Eight M8 cap screws, class 12.9, hold a robot's cast aluminium arm to the output of its elbow reducer. They sit on a 66 mm circle in 9 mm holes, with 13 mm heads, and are tightened to about 30 kN each. Friction in that joint must carry 610 N m at peak, and the aluminium would give way under the bare heads. Design what goes between heads and casting. The machined seat is flat and 88 mm across. On its centre is a grease plug with a 14 mm head, which is opened at service with the screws in place. The joint lies open on the side of the arm, in a paint shop. We build 300 arms a year, with one such joint each.

Under a bare head the pressure is 30,000 N on the 69 mm² between a 13 mm head and a 9 mm hole, or 435 MPa. Cast aluminium would creep and the preload would fade.

One steel ring under all eight heads is simpler than eight loose washers, and can't be left out at one screw. It is 5 mm thick. Spread at 45°, each head's load reaches a circle about 23 mm across, which brings the pressure on the casting down to roughly 90 MPa. With the preload kept, and a friction of 0.1, the joint holds 8 × 30,000 × 0.1 × 0.033 = 792 N m against 610.

The outside is 86 mm, 1 mm clear of the seat all round. The 44 mm bore leaves the grease plug free. Being flat, the ring is laser-cut from C45 plate, deburred and blackened.

The part in build123d (millimetres):

```python
"""Elbow clamp ring."""

import math
from collections import namedtuple
from build123d import *

CLEARANCE = {3: 3.4, 4: 4.5, 5: 5.5, 6: 6.6, 8: 9, 10: 11, 12: 14, 16: 18}


def polar(r, angle):
    return r * math.cos(math.radians(angle)), r * math.sin(math.radians(angle))


def circle(d, count, start=0):
    return [polar(d / 2, start + 360 * k / count) for k in range(count)]


Reducer = namedtuple("Reducer", "od flange spigot below body above out face bore screw holes out_screw out_holes dowel face_ring")
RV_25 = Reducer(138, 18, 113, 28, 113, 25, 94, 33, 32, 6, circle(126, 12, 15), 8, circle(66, 8, 22.5), [(0, 39)], 48)
CLAMP_RINGS = {"J2": (62, 114, 5), "J3": (44, 86, 5), "J5": (24, 39.5, 1)}  # steel between a reducer's screws and cast aluminium: bore, outside, thickness


def flat_ring(bore, outside, thickness, holes=(), m=0):
    with BuildPart() as flat:
        with BuildSketch():
            Circle(outside / 2)
            Circle(bore / 2, mode=Mode.SUBTRACT)
            if holes:
                with Locations(holes):
                    Circle(CLEARANCE[m] / 2, mode=Mode.SUBTRACT)
        extrude(amount=thickness)
    return flat.part


result = flat_ring(*CLAMP_RINGS['J3'], RV_25.out_holes, RV_25.out_screw)
```
